This part holds three small suction cups under a vertical air slide. They pick a paper seal and press it on a carton's edge. Two per machine, 40 a year.

Origin: midway between the slide table's two M4 threads, on its underside; X points outward from the conveyor's middle.
- Threads at X ±7, 9 mm deep. The table reaches X 14.
- Cups: 6 mm across, M5 stems 4.5 mm long, 8 mm hexagons. They stand in a row across X at X 23, which is 4 mm inside the carton's edge, because only an 11 mm strip of the seal lies on the carton's top. The seal is 50 mm long along that row.
- One 4 mm tube brings −0.85 bar, through an M5 fitting from the end of the row.

The slide pushes with 39 N, 47 at most. Keep it light and short in height, since it rides on a long arm.

One tube has to feed three cups, so the plate is also the manifold. A 4.2 mm gallery is drilled from one end, 40 mm deep, and stops 3 mm past the last cup. Its mouth is threaded M5 for the fitting, so there is no plug to leak.

The cups are 12 mm apart. That leaves 4 mm between their hexagons and spreads them over 30 mm of the 50 mm seal. Their M5 holes come up from below and break into the gallery.

The block is 42 x 50 x 10 mm. Ten millimetres is enough for the gallery, with 1.9 mm of metal above it and the cup threads below. The push acts only 9 mm beyond the slide table, so bending is slight: 47 × 9 / 833 = 0.5 MPa.

Two M4 screws go up into the table with sunken heads on 5.5 mm of metal; 14 mm screws then have 8.5 mm of thread. It is milled 6061-T6, light and airtight.

The part in build123d (millimetres):

```python
"""Suction plate. Here x is from the conveyor's middle and z from the plate's underside, so the brief's origin lies at (43, 0, 10)."""

from build123d import *

RIGHT, LEFT, BACK, FRONT, UP, DOWN = (Vector(v) for v in ((1, 0, 0), (-1, 0, 0), (0, 1, 0), (0, -1, 0), (0, 0, 1), (0, 0, -1)))
CLEAR = {3: 3.4, 4: 4.5, 5: 5.5, 6: 6.6, 8: 9}
COUNTERBORE = {3: 6.5, 4: 8, 5: 10, 6: 11, 8: 14}
SLIDE_SCREWS = (36, 50)
CUP_X = 66
CUP_YS = (-12, 0, 12)
SUCTION_X = (30, 72)
SUCTION_L = 50
SUCTION_T = 10
GALLERY_Z = 6
HIGH = (Align.CENTER, Align.CENTER, Align.MAX)


def facing(point, way, across=None):
    """The place at a point whose z looks that way and whose x lies across."""
    return Location(Plane(origin=point, z_dir=way, x_dir=across))


def both(size):
    return (-size / 2, size / 2)


def middle(ends):
    return (ends[0] + ends[1]) / 2


def span(ends):
    return abs(ends[1] - ends[0])


def block(x, y, z, mode=Mode.ADD):
    """A box between two values of x, y and z."""
    with Locations((middle(x), middle(y), middle(z))):
        Box(span(x), span(y), span(z), mode=mode)


def bores(points, way, d, depth):
    """Round holes into the face that looks that way."""
    with Locations(*[facing(p, way) for p in points]):
        Cylinder(d / 2, depth, align=HIGH, mode=Mode.SUBTRACT)


def counterbores(points, way, d, depth, grip):
    """Holes for cap screws whose heads bear on a thickness of grip."""
    bores(points, way, CLEAR[d], depth)
    bores(points, way, COUNTERBORE[d], depth - grip)


mouth = (CUP_X, SUCTION_L / 2, GALLERY_Z)
with BuildPart() as plate:
    block(SUCTION_X, both(SUCTION_L), (0, SUCTION_T))
    counterbores([(x, 0, 0) for x in SLIDE_SCREWS], DOWN, 4, SUCTION_T, 5.5)
    bores([mouth], BACK, 4.2, SUCTION_L / 2 - CUP_YS[0] + 3)  # vacuum gallery
    bores([mouth], BACK, 5, 5.5)
    bores([(CUP_X, y, 0) for y in CUP_YS], DOWN, 5, 5.7)
    bores([(CUP_X, y, 0) for y in CUP_YS], DOWN, 4.2, 7)

result = plate.part
```
